Two of these hold up the rear of a hot steel chamber above a cool sheet-metal deck; the chamber's front is fixed. Each carries 70 N downward.

Datum is the deck's top face and the vertical plane on the chamber's back where the part lies. An M4 stud stands out of that plane, 129 mm above the deck, and takes a washer and lock nut. The chamber's flat back ends 21 mm below the stud. The deck is 1 mm thick and has two 4.8 mm holes, 24 mm apart, centred under the stud and 13 mm behind the plane. Only a driver from below reaches them.

The chamber's back reaches 210 °C. It moves about 1 mm rearward as it warms, and its height varies by 1 mm from weld to weld. Take 150 K between stud and deck, and lose little heat. On one side a bush leaves 24 mm from the stud's centre line. Yearly need: 1,000.

The part must be stiff downward, soft rearward and a poor path for heat. A thin upright strip does all three. I cut an L from 1.5 mm stainless 304, 40 mm wide, and bend it once.

The upright is free over the 108 mm between the deck and the chamber's back. When the chamber grows 1 mm, this length flexes: 3 x 193,000 x 1.5 x 1 / 108² = 74 MPa, well within the steel's strength. The heat lost is 16 W/mK x 60 mm² x 150 K / 108 mm, about 1.3 W. Mild steel would pass roughly three times that.

The stud goes through an upright slot of 4.5 x 8 mm, which takes up the height error before the nut is tightened. The nut's grip carries the load. If it slipped, the stud would come to rest at the slot's end.

The foot is 22 mm deep. Its two 2.7 mm holes let 3.5 mm tapping screws from below cut their own thread, so no nuts are needed above the deck.

The model, in FreeCAD:

```python
"""Chamber bracket."""

import math

import FreeCAD as App
import Part
from FreeCAD import Vector

X, Y, Z = Vector(1, 0, 0), Vector(0, 1, 0), Vector(0, 0, 1)
SIDES = (-1, 1)
CLEAR = {3: 3.4, 3.5: 4.2, 4: 4.5, 6: 6.6}
PILOT = 2.7  # for tapping screws of 3.5
WIDTH = 372
HEIGHT = 572
HALF = WIDTH / 2
CONSOLE_Z = 161
DECK_Z = CONSOLE_Z
AXIS_Z = HEIGHT - HALF
STUD_ROW = 96
BRACKET_WIDTH, BRACKET_T, BRACKET_FOOT, BRACKET_STUD_Z = 40, 1.5, 22, AXIS_Z - STUD_ROW
BRACKET_SCREW_PITCH, BRACKET_SCREW_Y = 24, 13


def folded(height, foot, t, x):
    """The section of a sheet with a square bend, in the plane at x."""
    near, far = 2 * t, t  # radii outside and inside the bend
    c = near  # both arcs share this centre
    m_near, m_far = c - near * math.sqrt(0.5), c - far * math.sqrt(0.5)
    outer = Part.Arc(Vector(x, 0, c), Vector(x, m_near, m_near), Vector(x, c, 0))
    inner = Part.Arc(Vector(x, c, t), Vector(x, m_far, m_far), Vector(x, t, c))
    return Part.Face(Part.Wire([
        Part.makeLine(Vector(x, 0, height), Vector(x, 0, c)),
        outer.toShape(),
        Part.makeLine(Vector(x, c, 0), Vector(x, foot, 0)),
        Part.makeLine(Vector(x, foot, 0), Vector(x, foot, t)),
        Part.makeLine(Vector(x, foot, t), Vector(x, c, t)),
        inner.toShape(),
        Part.makeLine(Vector(x, t, c), Vector(x, t, height)),
        Part.makeLine(Vector(x, t, height), Vector(x, 0, height)),
    ]))


def upright_slot(length, d, z, depth):
    r = d / 2
    low, high = z - length / 2 + r, z + length / 2 - r
    return Part.Face(Part.Wire([
        Part.makeLine(Vector(r, 0, low), Vector(r, 0, high)),
        Part.Arc(Vector(r, 0, high), Vector(0, 0, high + r), Vector(-r, 0, high)).toShape(),
        Part.makeLine(Vector(-r, 0, high), Vector(-r, 0, low)),
        Part.Arc(Vector(-r, 0, low), Vector(0, 0, low - r), Vector(r, 0, low)).toShape(),
    ])).extrude(Y * depth)


def make_chamber_bracket():
    rise = BRACKET_STUD_Z - DECK_Z
    top = rise + 12
    bracket = folded(top, BRACKET_FOOT, BRACKET_T, -BRACKET_WIDTH / 2).extrude(X * BRACKET_WIDTH)
    corners = [
        e for e in bracket.Edges
        if abs(e.CenterOfMass.z - top) < 1e-4 and abs(abs(e.CenterOfMass.x) - BRACKET_WIDTH / 2) < 1e-4
    ]
    bracket = bracket.makeFillet(4, corners)
    holes = [upright_slot(8, CLEAR[4], rise, BRACKET_T)]
    for s in SIDES:
        at = Vector(s * BRACKET_SCREW_PITCH / 2, BRACKET_SCREW_Y, 0)
        holes.append(Part.makeCylinder(PILOT / 2, BRACKET_T, at, Z))
    return bracket.cut(holes)


result = make_chamber_bracket()
Part.show(result)
```
